The moving contacts of one switch pole are packed into an insulating rotor. This part closes the rotor on one side, backs its springs and forms one of its bearings. Sizes run outward from the pole's middle plane; heights are above the shaft axis.

- Four springs, 6 mm across, stand on a steel clamp at 12.5 mm, at heights 29 and 40, 7.5 mm to each side. Each must be held at 5.2 mm length, where it pushes with 33 N.
- The rotor's other half ends at 12.9 mm and takes two 2.9 mm tapping screws, heads 5.5 mm, at height 36, 16 mm to each side.
- Its tapered sleeve, about 19.5 mm across there, passes through this part.
- The pole's wall begins at 19.5 mm, with a 26.2 mm bearing bore; the next pole begins at 22.5 mm.
- Stay within 52 mm of the axis. Below the shaft, ribs on the pole's wall leave only 25.5 mm. The rotor turns 45° each way, close to arcs.
- 12,000 a year.

Beside an arc the cover must insulate and keep its shape, so it is compression-moulded in BMC.

The plate fills 12.9 to 19.3 mm, which leaves 0.2 mm to the pole's wall. Four pockets of 6.5 mm reach to 17.7 mm. That sets each spring to 5.2 mm and leaves a floor 1.6 mm thick.

The springs push outward with 4 x 33 = 132 N. Their centre is at height 34.5, only 1.5 mm from the line of the screws, so they barely bend the plate about that line. The screw heads sink to 16.4 mm and stay clear of the wall. Their recesses open to the sides.

A 26 mm journal stands 3 mm out of the plate and runs in the wall's bore with 0.2 mm play. It ends 0.2 mm short of the next pole. The bore tapers with the sleeve it slips over, so mould draft does no harm there. The lower end is rounded about the shaft. It reaches 19.6 mm down at most as the rotor turns, and clears the ribs; square corners would reach 27.2 mm and strike them.

The part in build123d (millimetres):

```python
"""Carrier cover."""

from build123d import *

DRAFT = 0.6  # degrees, on all mouldings
PLAY = 0.2
SCREW_CLEAR = 3.2
PITCH = 45
JOURNAL = 26
SLEEVE = 20
CONTACT_T = 8
TIP_T = 1.25
BLADE_W = 26
BLADE_T = 4
SLIT_W = 4
CLAMP_T = 2
BLADE_X = CONTACT_T / 2 + 2 * TIP_T
CLAMP_X = BLADE_X + BLADE_T + CLAMP_T
CARRIER_X, CARRIER_W, CARRIER_R = (CLAMP_X + 2 * PLAY, 19.3), 38.4, (24, 46)
CARRIER_SCREWS, CARRIER_SEAT_X = [(-16, 36), (16, 36)], 16.4
SPRING_SPOTS = [(s * (BLADE_W + SLIT_W) / 4, r) for s in (-1, 1) for r in (29, 40)]
CONTACT_SPRING = dict(wire=0.85, outer=6, active_coils=2.5, free_length=7.3, fitted_length=5.2)
SIDE = Plane((0, 0, 0), x_dir=(0, -1, 0), z_dir=(-1, 0, 0))
ADD, CUT = Mode.ADD, Mode.SUBTRACT


def discs(dia, *centres):
    with BuildSketch() as sketch:
        with Locations(*(centres or [(0, 0)])):
            Circle(dia / 2)
    return sketch.sketch


def outline(*corners):
    """A polygon; a third number rounds its corner."""
    area = sum(a[0] * b[1] - a[1] * b[0] for a, b in zip(corners, corners[1:] + corners[:1]))
    with BuildSketch() as sketch:
        Polygon(*[c[:2] for c in (corners if area > 0 else corners[::-1])], align=None)
        for u, v, r in (c for c in corners if len(c) == 3):
            fillet(sketch.vertices().sort_by_distance((u, v, 0))[0], r)
    return sketch.sketch


def slot(a, b, width):
    with BuildSketch() as sketch:
        SlotCenterPoint(((a[0] + b[0]) / 2, (a[1] + b[1]) / 2), b, width)
    return sketch.sketch


def prism(plane, sketch, start, end, mode, draft):
    """Extrudes a sketch, or a list of them, between two offsets of the plane. With draft it narrows toward the end."""
    first, way, solids = plane.offset(start), plane.z_dir * (end - start), []
    for face in (f for one in (sketch if isinstance(sketch, list) else [sketch]) for f in one.faces()):
        solid = Solid.extrude(first * face, way)
        sides = [f for f in solid.faces() if abs(f.normal_at().dot(plane.z_dir)) < 0.5]
        solids.append(solid.draft(sides, Plane(first.origin, z_dir=way), draft) if draft else solid)
    add(solids, mode=mode)


def along_x(sketch, start, end, mode=ADD, draft=0):
    prism(SIDE, sketch, -start, -end, mode, draft)


def carrier_plate(side):
    """The cheek of a carrier, with its journal and four spring pockets."""
    inner, outer = (side * x for x in CARRIER_X)
    half = CARRIER_W / 2
    along_x(outline((-half, -half, half - 1), (half, -half, half - 1), (half, CARRIER_R[1], 2), (-half, CARRIER_R[1], 2)), inner, outer, draft=DRAFT)
    along_x(discs(JOURNAL), outer, side * (PITCH / 2 - PLAY))
    along_x(discs(CONTACT_SPRING["outer"] + 0.5, *SPRING_SPOTS), inner, side * (CLAMP_X + CONTACT_SPRING["fitted_length"]), CUT, DRAFT)


with BuildPart() as cover:
    carrier_plate(1)
    along_x(discs(SLEEVE - 0.3), CARRIER_X[0], PITCH / 2, CUT, DRAFT)
    along_x(discs(SCREW_CLEAR, *CARRIER_SCREWS), *CARRIER_X, CUT)
    along_x([slot(spot, (2 * spot[0], spot[1]), 6.4) for spot in CARRIER_SCREWS], CARRIER_X[1], CARRIER_SEAT_X, CUT, DRAFT)

result = cover.part
```
